One small piece has to do four things in a shock absorber's compression valve: clamp a ported plate to its plug, guide a check washer, hold that washer's spring, and be the seat for the rider's adjusting needle.

Datum is the plate's face under the washer, positive away from the plug. The plate is 8 mm thick, and 0.5 mm of thin discs lie beneath it; both have 8.2 mm holes and must be centred. The plug's thread, M8 x 1, ends at -10. The needle enters your end at -16.5 and has a 2.45 mm land that must shut off the oil by sliding in.

The washer is 0.4 mm thick with an 11.2 mm hole, and should lift 1 mm. Its spring is 13.8 mm outside, of 0.7 mm wire, and 6.4 mm long as fitted. The housing's floor, with an oil port in it, lies at 11.5. Returning oil pulls with 0.65 kN. We need 20,000 a year.

The needle asks for a plain 2.5 mm hole right through. Its land then has 0.05 mm of play and slides in without wedging.

I start from 14 mm hexagon bar in brass C360. The head is the bar itself, so there are no flats to mill, and sawing and turning do the rest. Across its flats it just covers the 13.8 mm spring.

From the plate outward, an 11 mm step 1.4 mm long guides the washer: 0.4 mm for its thickness and 1 mm for its lift. A 12 mm step then stops it and centres the spring. The head is 3 mm thick and ends at 9.8 mm, which leaves 1.7 mm to the floor for oil.

The thread stops short of the thin discs, so they centre on plain shank and not on its crests. Under the thread 31 mm² remain: 650 / 31 = 21 MPa, plus the tightening.

The part in OpenSCAD (millimetres):

```openscad
// Hollow bolt. z runs away from the plug; the datum, the plate's face under the washer, lies at z = 39.5 (CHECK_Z).

$fn = 96;

SCREW_D = 8;
JET_HOLE = 2.5;
STEM_L = 31;
PLATE_L = 8;
DISC_T = 0.1;
DISCS = 5;
CHECK_T = 0.4;
CHECK_LIFT = 1;
GUIDE_D = 11;
CHECK_STOP_D = 12;
CHECK_SPRING_FITTED_LENGTH = 6.4;
HOLLOW_TIP_Z = 23;
HOLLOW_AF = 14;
HOLLOW_HEAD_T = 3;
PLATE_Z = STEM_L + DISCS * DISC_T;
CHECK_Z = PLATE_Z + PLATE_L;

HOLLOW_HEAD_Z = CHECK_Z + CHECK_T + CHECK_SPRING_FITTED_LENGTH;

TIP_CHAMFER = 0.6;
eps = 0.01;

module head() {
    translate([0, 0, HOLLOW_HEAD_Z])
        cylinder(d = HOLLOW_AF / cos(30), h = HOLLOW_HEAD_T, $fn = 6);
}

// Stem, guide and stop; the top runs into the head by eps.
module shank() {
    guide_top = CHECK_Z + CHECK_T + CHECK_LIFT;
    rotate_extrude()
        polygon([
            [0, HOLLOW_TIP_Z],
            [SCREW_D / 2 - TIP_CHAMFER, HOLLOW_TIP_Z],
            [SCREW_D / 2, HOLLOW_TIP_Z + TIP_CHAMFER],
            [SCREW_D / 2, CHECK_Z],
            [GUIDE_D / 2, CHECK_Z],
            [GUIDE_D / 2, guide_top],
            [CHECK_STOP_D / 2, guide_top],
            [CHECK_STOP_D / 2, HOLLOW_HEAD_Z + eps],
            [0, HOLLOW_HEAD_Z + eps]
        ]);
}

module bolt() {
    difference() {
        union() {
            shank();
            head();
        }
        translate([0, 0, HOLLOW_TIP_Z - eps])
            cylinder(d = JET_HOLE, h = HOLLOW_HEAD_Z + HOLLOW_HEAD_T - HOLLOW_TIP_Z + 2 * eps);
    }
}

bolt();
```
